Molten filament, fed as 1.75 mm strand and heated to 250 °C, leaves a printer's head through this piece in lines 0.4 to 0.5 mm wide. It screws from below into an M6 hole in the heater block, whose underside is 6.5 mm above the tip, and must seal against the flat end of a tube with a 2 mm bore, 13.5 mm above the tip, before anything touches the block. A silicone cover 1.2 mm thick lies under the block with a 9 mm hole for the nozzle; the tip can be caught with 40 N sideways, users change it with a spanner, and the printers need 2,000 a year.

Brass C360 conducts heat well and turns cleanly, and the part is turned from 7 mm hexagon bar, so the spanner flats come with the stock.

It is 13.5 mm long. The hexagon ends 6 mm above the tip, 0.5 mm short of the block, so the top face seals on the tube first. Across its corners the hexagon is 8.1 mm, which passes the 9 mm hole in the cover, and 2.3 mm of it stands below the cover for the spanner.

A 2 mm bore continues the tube's bore without a step and ends in the drill's cone. From there a 0.4 mm orifice runs about 0.9 mm to a flat tip 1.2 mm across, which smooths the line as it is laid.

A 4.6 mm relief under the thread lets the tool run out. It is the weakest section: 40 N at the tip gives 40 × 7.5 / 9.2 = 33 MPa.

The part in CadQuery (millimetres):

```python
"""Nozzle. M6, hexagon 7, for 1.75 mm filament. The origin is the tip."""

import cadquery as cq

DRILL_POINT = 0.3  # height of a 118 degree point over its diameter
NOZZLE_CONE, NOZZLE_HEX, NOZZLE_AF, NOZZLE_THREAD = 3, 3, 7, 7.5
NOZZLE_BORE, NOZZLE_LAND, FILAMENT_BORE = 0.4, 1.4, 2

shoulder = NOZZLE_CONE + NOZZLE_HEX
top = shoulder + NOZZLE_THREAD
nozzle_profile = [
    (0, 0),
    (0.6, 0),
    (3, NOZZLE_CONE),
    (3, shoulder),
    (2.3, shoulder),
    (2.3, shoulder + 1.5),
    (3, shoulder + 1.5),
    (3, top - 0.6),
    (2.4, top),
    (0, top),
]

body = cq.Workplane("XZ").polyline(nozzle_profile).close().revolve(360, (0, 0), (0, 1))
hexagon = (
    cq.Workplane("XY", origin=(0, 0, NOZZLE_CONE))
    .polygon(6, NOZZLE_AF, circumscribed=True)
    .extrude(NOZZLE_HEX)
    .rotate((0, 0, 0), (0, 0, 1), 30)
)
filament_bore = (
    cq.Workplane("XZ")
    .polyline([
        (0, top),
        (FILAMENT_BORE / 2, top),
        (FILAMENT_BORE / 2, NOZZLE_LAND),
        (0, NOZZLE_LAND - DRILL_POINT * FILAMENT_BORE),
    ])
    .close()
    .revolve(360, (0, 0), (0, 1))
)
nozzle_bore = cq.Workplane("XY").circle(NOZZLE_BORE / 2).extrude(2)

result = body.union(hexagon).cut(filament_bore).cut(nozzle_bore)
```
